A pocket-watch wall clock needs its loop on top, as an ornament that people will nevertheless lift it by: 40 N upward, and a 20 N knock square to the loop. With heights from the top of the case's drum, 3 mm below the top of its rim, and the crown's axis as centre line, its two ends are clamped in round grooves 3.5 mm across that slope inward at 45° to points 4.4 mm either side of the axis at height 2.7, and open about 11 mm from it. The crown between them is 27.6 mm across from height 20.5 to 32 and needs finger room around it, and nothing may rise above 53 mm. We build 30,000 clocks a year for dry rooms.

Wire of 3.5 mm fills the grooves, and S355 steel bent in one plane makes the whole loop without a joint. It is painted black.

From the top down, each side has a flat arc of 55 mm radius, a tight one of 16.5 mm and a reverse bend of 6 mm that turns into the straight 45° end. The inside of the smallest bend is 4.25 mm, more than one wire diameter, so it bends cleanly.

The loop is 69 mm wide and its wire's centre tops out at height 50.5. That leaves 13 to 18 mm beside the crown and about 17 mm above it for fingers.

The knock is the worst load. Two legs share 20 N at about 41 mm above the grooves: 410 N mm over a section modulus of 4.2 mm³ is about 100 MPa, of 355.

The part in CadQuery (millimetres):

```python
"""Bow."""

from math import cos, radians, sin
import cadquery as cq


def polar(r, angle, about=(0, 0)):
    return about[0] + r * cos(radians(angle)), about[1] + r * sin(radians(angle))


WIRE_D, BOW_TOP = 3.5, 50.5
BOW_BENDS = [(55, 25), (16.5, 150), (6, -40)]  # radius and angle, from the top down one side
BOW_END = 13.5  # the straight ends lie in round grooves between foot and crown
BOW_TIP, heading = (0, BOW_TOP), 0

way = cq.Workplane("XY").moveTo(*BOW_TIP)
for radius, angle in BOW_BENDS:
    middle = polar(2 * radius * sin(radians(abs(angle) / 4)), heading - angle / 4, BOW_TIP)
    BOW_TIP = polar(2 * radius * sin(radians(abs(angle) / 2)), heading - angle / 2, BOW_TIP)
    way = way.threePointArc(middle, BOW_TIP)
    heading -= angle
BOW_TIP = polar(BOW_END, heading, BOW_TIP)
way = way.lineTo(*BOW_TIP).wire()

bow = (
    cq.Workplane("YZ")
    .center(BOW_TOP, 0)
    .circle(WIRE_D / 2)
    .sweep(way)
    .mirror("YZ", union=True)
)

result = bow
```
